- Carries battery and electrics low in a tracked carrier, and slides in from the front.
- Datum: the rear support, x forward. Supports are level: M6 threads at x = 0, ±140 mm across, and on a 50 mm wide bar at x = 225, ±103 mm across.
- Battery: 300 × 180 mm, 11 kg, middle at x = 265, on pads at x = 170 and 360. Straps there have M5 screws 208 mm apart.
- Ten units with two M5 screws each, at pitches of 196 (two), 126 (two), 146, 86, 72, 66 (two) and 46 mm. The 146 mm one must sit beyond x = 430.
- Posts beside the rear support leave 400 mm between them.
- From x = 416, the motors' brakes hang 23 mm above the supports. From x = 459, the motors themselves hang 13 mm above the supports, with 198 mm between them.
- Shocks of 3 g; damp.
- 200 a year.

Half the battery's weight rests 110 mm ahead of the front bar, so the tray is a short cantilever. With the units, 3 g makes about 22 N m there. Flat 2.5 mm sheet would stand it at 55 MPa, but would shake. Folding a 22 mm lip up each side raises the second moment of area from about 500 to 14,000 mm⁴.

The tray is 438 mm long and 392 mm wide. A 176 mm wide tongue carries the last unit forward to x = 512, with 11 mm to the motor on each side.

Little can be reached from below once the tray is in. So all 24 M5 fixings are rivet nuts, countersunk flush to let the units sit flat. The four M6 holes are 7.5 mm, since they meet a welded frame.

Laser-cut S235 with two bends puts every hole in place in one setting.

The model, in OpenSCAD:

```openscad
// Battery tray. Here x counts from the vehicle's rear, so the brief's datum lies at x = 400; z = 0 is the tray's underside.

$fn = 96;
eps = 0.01;

SIDES = [-1, 1];  // right, left
COARSE_6 = 7.5;  // holes that meet the welded frame
RIVET_NUT_5 = [7, 7.9];  // hole, head
LENGTH = 1250;
CROSS_X = [400, 980];
BAR_X = LENGTH / 2;
TRAY_X = [384, 822];
TRAY_W = 392;
TRAY_T = 2.5;
TRAY_LIP = 22;
PAD_Y = 140;
BAR_SCREW_Y = 103;
TONGUE_X = 912;  // carries the board's case between the motors
TONGUE_W = 176;
STRAP_X = [570, 760];
STRAP_SCREW_Y = 104;
UNIT_Y = 153;
CONTROLLER_X = 690;
CONTROLLER_L = 180;
BUS_X = 498;
BUS_L = 110;
FUSE_AT = [445, 50];
FUSE_L = 56;
CONTACTOR_AT = [445, -50];
CONTACTOR_D = 50;
CONVERTER_AT = [408, 50];
CONVERTER = [44, 70, 24];
CONTROL_FUSE_AT = [484, 50];
CONTROL_FUSE = [14, 30, 16];
RESISTOR_AT = [490, -50];
RESISTOR = [16, 50, 16];
CASE_X = 880;
CASE = [90, 130, 50];
EAR = 8;  // from a unit's end to its screw

UNITS_ALONG = [[CONTROLLER_X, CONTROLLER_L], [BUS_X, BUS_L]];  // x, length
UNITS_ACROSS = [  // centre, length
    [FUSE_AT, FUSE_L],
    [CONTACTOR_AT, CONTACTOR_D],
    [CONVERTER_AT, CONVERTER[1]],
    [CONTROL_FUSE_AT, CONTROL_FUSE[1]],
    [RESISTOR_AT, RESISTOR[1]],
    [[CASE_X, 0], CASE[1]],
];
UNIT_SCREWS = concat(
    [for (u = UNITS_ALONG, s = SIDES, e = SIDES) [u[0] + e * (u[1] / 2 + EAR), s * UNIT_Y]],
    [for (u = UNITS_ACROSS, e = SIDES) u[0] + [0, e * (u[1] / 2 + EAR)]]
);
STRAP_SCREWS = [for (x = STRAP_X, s = SIDES) [x, s * STRAP_SCREW_Y]];
TRAY_SCREWS = concat(UNIT_SCREWS, STRAP_SCREWS);
TRAY_BOLTS = concat(
    [for (s = SIDES) [CROSS_X[0], s * PAD_Y]],
    [for (s = SIDES) [BAR_X, s * BAR_SCREW_Y]]
);

flat = TRAY_W - 4 * TRAY_T;
long = TRAY_X[1] - TRAY_X[0];

// A block between the limits given, with its upright edges rounded.
module block(x, y, z, r) {
    translate([0, 0, z[0]])
        linear_extrude(z[1] - z[0])
            offset(r) offset(delta = -r)
                translate([x[0], y[0]]) square([x[1] - x[0], y[1] - y[0]]);
}

// Countersunk, so that the nut's head lies flush.
module rivet_nut_hole(nut, depth) {
    hole = nut[0];
    head = nut[1];
    sink = (head - hole) / 2;
    translate([0, 0, -eps]) cylinder(h = depth + 2 * eps, d = hole);
    translate([0, 0, depth - sink])
        cylinder(h = sink + eps, r1 = hole / 2, r2 = head / 2 + eps);
}

// The tray's section up to the given height, with its bends at radius r.
module trough(r, top) {
    hull() {
        for (s = SIDES)
            translate([s * flat / 2, 2 * TRAY_T]) circle(r);
        translate([-flat / 2 - r, 2 * TRAY_T])
            square([flat + 2 * r, top - 2 * TRAY_T]);
    }
}

module folded_sheet() {
    translate([TRAY_X[0], 0, 0])
        rotate([90, 0, 90])
            linear_extrude(long)
                difference() {
                    trough(2 * TRAY_T, TRAY_LIP);
                    trough(TRAY_T, TRAY_LIP + 1);
                }
}

module tray() {
    difference() {
        union() {
            folded_sheet();
            block([TRAY_X[1] - 2 * EAR, TONGUE_X], [-TONGUE_W / 2, TONGUE_W / 2], [0, TRAY_T], EAR);
        }
        for (p = TRAY_SCREWS)
            translate(p) rivet_nut_hole(RIVET_NUT_5, TRAY_T);
        for (p = TRAY_BOLTS)
            translate([p[0], p[1], -eps]) cylinder(h = TRAY_T + 2 * eps, d = COARSE_6);
    }
}

tray();
```
